The toy, a soft fur ball, must notice a palm stroking its crown. This part is the sensing electrode, right under the fur. In mm: x across, y backwards from the coat's seam, z up from the floor.

- It is stuck to the outside of soft foam, curved both ways, centred near x 0, y −15, z 88.
- It stays ahead of the seam at y = 0.
- One lead is soldered to its underside and drops into a slot in the foam, 3 wide on x = 0, whose upper end is at z 85.
- A palm 3 mm away must add at least 2 pF.
- It is squeezed and stroked for years, and must not crackle or be felt.
- 150,000 a year.

Area gives the signal. At 50 x 21 it has 1,050 mm², and a palm 3 mm off adds 8.85 pF/m × 0.00105 m² / 0.003 m = 3.1 pF. The long side runs across the crown. The short side keeps the sheet clear of the seam, and its front edge still reaches over the foam's slot, so the lead goes straight down.

Plated cloth tape, 0.3 thick, conducts, takes solder, and gives with the foam. Plain metal foil would crease and crackle.

A flat patch would wrinkle on a surface that curves both ways. The tape is therefore stretched over a form of the foam's own curve and then trimmed. Its corners are rounded to 1 mm so that they don't lift.

The model, in CadQuery:

```python
"""Crown foil. The origin is not at seam and floor, but on the foam under the sheet's middle: x runs across, y backwards along the foam, and z out of it, leaning about 15 degrees forward."""

import math
import cadquery as cq

FRONT = -1  # the halves part on y = 0
DRAFT = 1
WITHIN = 12
COAT = {"half": 52.5, "mid": 38, "up": (52, 2.1), "down": (41, 2.05), FRONT: (41, 2.4, 5)}  # under the pile; the floor cuts a flat seat
CORE = {"mid": 39}
PAD_UNDER = 0.5
FOIL_T = 0.3
GLUE = 0.02


def reach(a, b, fullness, angle):
    """The radius of an oval with the half axes a and b; fullness 2 is an ellipse."""
    return (abs(math.cos(angle) / a) ** fullness + abs(math.sin(angle) / b) ** fullness) ** (-1 / fullness)


def girth(shape, inset, turn):
    high, fullness = shape["up" if math.sin(turn) > 0 else "down"]
    return reach(shape["half"] - inset, high - inset, fullness, turn)


def section(shape, inset, y=0, share=1, rise=0):
    """The outline across a ball, as a share of its widest one."""
    turns = [math.radians(a) for a in range(-90, 270, 15)]
    points = [
        cq.Vector(
            share * girth(shape, inset, t) * math.cos(t),
            y,
            shape["mid"] + rise + share * girth(shape, inset, t) * math.sin(t),
        )
        for t in turns
    ]
    tangents = [cq.Vector(way * (points[1] - points[0]).Length, 0, 0) for way in (1, -1)]
    return cq.Wire.assembleEdges([
        cq.Edge.makeSpline(half, tangents=tangents[::way], parameters=list(range(13)), scale=False)
        for half, way in ((points[:13], 1), (points[12:] + points[:1], -1))
    ])


def dome(shape, side, inset=0):
    """Half a ball, lofted from the parting to its pole; it leans in from the parting by the draft."""
    deep, fullness, rise = shape[side]
    rings = []
    for step in range(13):
        lat = math.radians(step * 7.25)
        share, out = (reach(1, 1, fullness, lat) * f(lat) for f in (math.cos, math.sin))
        rings.append(section(shape, inset, side * (deep - inset) * out, share * (1 - 1.5 * math.radians(DRAFT) * out), rise * out**2))
    return cq.Solid.makeLoft(rings)


def patch_plane(ground, way):
    """The plane that touches that ground where a line from the core's middle meets it; it looks away from it."""
    start = cq.Vector(0.001, FRONT, CORE["mid"])
    line = cq.Edge.makeLine(start, start + cq.Vector(*way) * 2)
    hit = max(line.intersect(ground).Vertices(), key=lambda v: v.Center().dot(cq.Vector(*way)))
    face = min(ground.Faces(), key=lambda f: f.distance(hit))
    out = face.normalAt(hit.Center())
    return cq.Plane(origin=hit.Center(), xDir=cq.Vector(0, 1, 0).cross(out), normal=out)


size = (50, 21)

# What patches are stuck to: the outside of the front padding
ground = dome(COAT, FRONT, PAD_UNDER - GLUE)
plane = patch_plane(ground, (0, -14, 49))
under = ground.moved(plane.location.inverse)
over = under.moved(cq.Location(cq.Vector(0, 0, FOIL_T)))

result = (
    cq.Workplane("XY")
    .box(*size, 2 * WITHIN)
    .edges("|Z")
    .fillet(1)
    .intersect(cq.Workplane(obj=over))
    .cut(cq.Workplane(obj=under))
)
```
